Each arm of a spraying drone folds down for the road. This is the hinge's hub-side half. Origin: arm axis at the meeting face; x toward the hub, y toward the lock screw, z up.

- Arm tube: 25 mm outside, 1.5 mm wall, glued in, starting at x 12.5, with a 3.1 mm cross hole along y at x 26. Leads pass through a liner with a 17 mm body, 11 mm long, and a 1 mm flange.
- Pivot: 6 x 30 mm shoulder screw along y at x 0, z -20. The moving lug and its brake springs fill 17 mm, centred, and press outward with 1.2 kN. The brake's washers are 13 mm across.
- Lock: M6 screw along y at x 0, z 20, entering at y 15.5. The moving lug spans y -11 to -2.7. The screw's tip pins it and its cone presses it on the cheek beyond; four turns free it.
- The screw's O-ring (1.5 mm cord on a 4.6 mm groove) enters from outside and drags in its bore over the screw's whole travel, against loosening. A 2 mm pin along x at y 13.5, z 16.6 retains the screw.
- Both moving lugs: 6 mm radius. Beside them, from 11.4 mm above and below the arm's axis, the moving half's face is cut back 6.8 mm for this piece's lugs.
- Thrust: 100 N upward, 375 mm outboard.
- The arm stops on this piece at 92.5 degrees, with the foot of its flange, which lies 6.5 mm below the pivot's axis when the arm is straight.
- Wet daily; 720 a year.

Thrust makes 37.5 N m and presses the meeting faces together. The flange is 31 x 53 mm, but the faces touch only between the notches, on a band 31 x 22.8 mm round the lead hole. Even if only the 2.9 mm above that hole bears, 30 mm above the pivot, it takes 37.5 / 0.030 = 1250 N on 90 mm2, or 14 MPa; 6061-T6 yields near 275 MPa. I mill the piece from 6061, because lugs, notches and bores lie in three directions.

The lower notch is 17 mm wide between 7 mm cheeks. The folded arm lands on its floor, so a heel thickens the flange there from 9 to 13 mm and leaves 6.2 mm behind the notch.

The lock's cheek is 18 mm thick, to hold the bore in which the O-ring drags and 7.5 mm of M6 thread. A 7 mm bore squeezes the O-ring by 1.5 - (7 - 4.6) / 2 = 0.3 mm. The free ring is 7.6 mm across, so the mouth is 7.8 mm until past the pin's hole; a rounded 20 degree ramp then closes it in without shaving it.

The tube sits 32.5 mm deep in a 25.3 mm bore. M3 threads in both side walls take short cross screws that stay clear of the leads.

The part in CadQuery (millimetres):

```python
"""Fold fork. Its heel backs the floor of the pivot's notch, on which the folded arm stops.
The lock's O-ring passes the mouth and the keeper pin's hole free; a rounded ramp behind them squeezes it into its bore."""

import math
import cadquery as cq

PITCH = {3: 0.5, 4: 0.7, 5: 0.8, 6: 1}
LEAD_IN = 0.5
TUBE_BOND = 0.3
ARM_D = 25
SLEEVE_D, SLEEVE_L, FLANGE_T = 32, 45, 9
HEEL_T, HEEL_W = 13, 22  # the fork's flange is thicker behind the pivot
WIRE_WAY, SOCKET_FLOOR = 17, 11.5
CROSS_BOLT_X = 26
KNUCKLE_W = 31
KNUCKLE_R = 6
FLANGE_H = 53
LOCK_Z = 20
PIVOT_D = 6
PIVOT_Z = -LOCK_Z
NOTCH_DEEP, NOTCH_Z, NOTCH_R = 6.8, 11.4, 2.5
PIVOT_SLOT = 17
LOCK_CHEEK, FAR_CHEEK, SIDE_PLAY = 18, 4.5, 0.2  # the moving lug's play is all on the lock screw's side
LOCK_TONGUE = (LOCK_CHEEK + SIDE_PLAY - KNUCKLE_W / 2, KNUCKLE_W / 2 - FAR_CHEEK)
LOCK_GAP = 0.5
LOCK_GROOVE = 2
LOCK_BORE = 7
LOCK_COLLAR = 1.2
LOCK_TURNS = 4  # they free the arm, and bring the screw's collar against the keeper pin
KEEPER_D = 2
KEEPER_DEEP = 2
KEEPER_OFF = 3.4
LOCK_WAIST = LOCK_GAP + KEEPER_DEEP + KEEPER_D / 2 + LOCK_TURNS * PITCH[6]  # from under the screw's head, as the next; the bore's length is from the fork's face
LOCK_RELIEF = LOCK_WAIST + LOCK_COLLAR + LOCK_GROOVE
LOCK_BORE_L = LOCK_RELIEF - LOCK_GAP + 0.3
LOCK_MOUTH, LOCK_RAMP, LOCK_RAMP_R = 7.8, 20, 2  # the O-ring's lead-in to ISO 3601-2: diameter, angle, radius of its edges
LOCK_MOUTH_L = KEEPER_DEEP + KEEPER_D / 2
LOCK_RAMP_END = LOCK_MOUTH_L + (LOCK_MOUTH - LOCK_BORE) / 2 / math.tan(math.radians(LOCK_RAMP))


def fold_socket(notches, pivot_hole):
    """One side of an arm fold: the stop face at x = 0, the tube toward +x, knuckles below for the pivot and above for the lock.
    notches: the room for the other side's knuckles, each as 1 (above) or -1 (below) and its two sides."""
    socket = (
        cq.Workplane("YZ")
        .circle(SLEEVE_D / 2)
        .extrude(SLEEVE_L)
        .intersect(cq.Workplane("XY").box(2 * SLEEVE_L, KNUCKLE_W, 2 * SLEEVE_D))
        .union(cq.Workplane("XY").box(FLANGE_T, KNUCKLE_W, FLANGE_H, centered=(False, True, True)))
        .union(
            cq.Workplane("XZ")
            .pushPoints([(0, PIVOT_Z), (0, LOCK_Z)])
            .circle(KNUCKLE_R)
            .extrude(KNUCKLE_W / 2, both=True)
        )
    )
    for s, start, end in notches:
        socket = socket.cut(
            cq.Workplane("XY")
            .box(2 * NOTCH_DEEP, end - start, SLEEVE_D)
            .edges("|X")
            .fillet(NOTCH_R)
            .translate((0, (start + end) / 2, s * (NOTCH_Z + SLEEVE_D / 2)))
        )
    socket = (
        socket.faces(">X")
        .workplane(origin=(SLEEVE_L, 0, 0))
        .cskHole(ARM_D + TUBE_BOND, ARM_D + TUBE_BOND + 2 * LEAD_IN, 90, depth=SLEEVE_L - SOCKET_FLOOR)
        .faces(">X")
        .workplane(origin=(SLEEVE_L, 0, 0))
        .hole(WIRE_WAY)
    )
    for x, z, d in ((0, PIVOT_Z, pivot_hole), (CROSS_BOLT_X, 0, 3)):  # M3 in both walls, for the cross bolts
        socket = socket.cut(cq.Workplane("XZ").center(x, z).circle(d / 2).extrude(SLEEVE_D, both=True))
    return socket


FORK_NOTCHES = [(1, -LOCK_TONGUE[1], SIDE_PLAY - LOCK_TONGUE[0]), (-1, -PIVOT_SLOT / 2, PIVOT_SLOT / 2)]
LOCK_SIDE = (0, KNUCKLE_W / 2, LOCK_Z)
KEEPER_AT = (KNUCKLE_W / 2 - KEEPER_DEEP, LOCK_Z - KEEPER_OFF)

flat = math.sqrt(SLEEVE_D ** 2 - KNUCKLE_W ** 2) / 2
heel = (
    cq.Workplane("YZ", origin=(FLANGE_T, 0, 0))
    .moveTo(-KNUCKLE_W / 2, -flat)
    .lineTo(-HEEL_W / 2, -FLANGE_H / 2)
    .lineTo(HEEL_W / 2, -FLANGE_H / 2)
    .lineTo(KNUCKLE_W / 2, -flat)
    .threePointArc((0, -SLEEVE_D / 2), (-KNUCKLE_W / 2, -flat))
    .close()
    .extrude(HEEL_T - FLANGE_T)
)
bore = (
    cq.Sketch()
    .polygon([
        (0, 0),
        (0, -LOCK_BORE_L),
        (LOCK_BORE / 2, -LOCK_BORE_L),
        (LOCK_BORE / 2, -LOCK_RAMP_END),
        (LOCK_MOUTH / 2, -LOCK_MOUTH_L),
        (LOCK_MOUTH / 2, 0),
        (0, 0),
    ])
    .vertices(">>Y[1] or >>Y[2]")
    .fillet(LOCK_RAMP_R)
    .reset()
)
fork = (
    fold_socket(FORK_NOTCHES, PIVOT_D)
    .union(heel)
    .cut(cq.Workplane("XY", origin=LOCK_SIDE).placeSketch(bore).revolve(360, (0, 0, 0), (0, 1, 0)))
    .cut(cq.Workplane("XZ", origin=LOCK_SIDE).circle(6 / 2).extrude(LOCK_CHEEK + 1))  # M6
    .cut(cq.Workplane("YZ", origin=(FLANGE_T, *KEEPER_AT)).circle(KEEPER_D / 2).extrude(-2 * FLANGE_T))
)

result = fork
```
